A robot's lower skirt is screwed at its top edge to a formed ABS waist above it. The waist's sheet is too thin for a thread, so a part inside must take the screw.

- Skirt: upright, 2 mm thick, with a 4.5 mm hole for an M4 screw from outside. The skirt's inner face and the screw's axis are the datums.
- Waist: its lower edge is 11 mm above the axis. Its short side wall stands above the skirt's edge, and the wall's inner face lies 1 mm inside the skirt's inner face. A level ledge follows, its underside 16 mm above the axis, with a 3 mm radius in the corner.
- The skirt comes off for service, so the thread must last.
- One fixing may see 170 N when the robot's nose is hit.
- 800 a year, at four places.

The screw is level and the only good bonding face is the ledge above it, so the block turns the corner between them. It is sintered in PA12 and glued under the ledge.

Its front face, 17.5 mm high, lies flat against the skirt. Half a millimetre below the waist's edge it steps back 2 mm and then slopes inward, which clears the side wall and the rounded corner. The top meets the ledge from 6 to 20 mm inside the skirt: 14 × 18 mm, or 252 mm². If one block took the whole 170 N, the glue would see 0.7 MPa in shear. But the force acts at the screw, 16 mm below the glue, and tries to tip the block off the ledge: 170 × 16 / (18 × 14² / 6) gives 4.6 MPa of tension at one edge. Glue on PA12 may hold little more than that, and less in peel, so the block as drawn has no safe margin. Before it is made, it must grow from 18 to 40 mm long, along the skirt; the edge then sees 2.1 MPa.

The thread is a heat-set M4 insert in a hole 5 mm wide and 8 deep, because a thread cut in nylon would wear with repeated service. Some 6 mm of material remains behind it. The underside slopes up from the screw to the back and leaves out material that carries nothing.

CAD program (CadQuery, mm):

```python
"""Ledge block. The origin lies on the screw's axis at the skirt's inner face; +Y is up, and +Z points out through the skirt."""

import cadquery as cq

WAIST_SCREW_Z = 304
WALL = 3
WAIST_LOW = 315
LEDGE_Z = 323


def waist_block(*head):
    block = (
        cq.Workplane("YZ")
        .polyline([(-7, -11), (-7, 0), (WAIST_LOW - WAIST_SCREW_Z - 0.5, 0), *head])
        .close()
        .extrude(9, both=True)
    )
    return block.cut(cq.Workplane("XY").circle(5 / 2).extrude(-8))  # heat-set insert M4


def make_ledge_block():  # bonded under the waist's ledge
    top = LEDGE_Z - WALL - WAIST_SCREW_Z
    return waist_block((WAIST_LOW - WAIST_SCREW_Z - 0.5, -2), (top, -6), (top, -20), (top - 4, -20))


result = make_ledge_block()
```
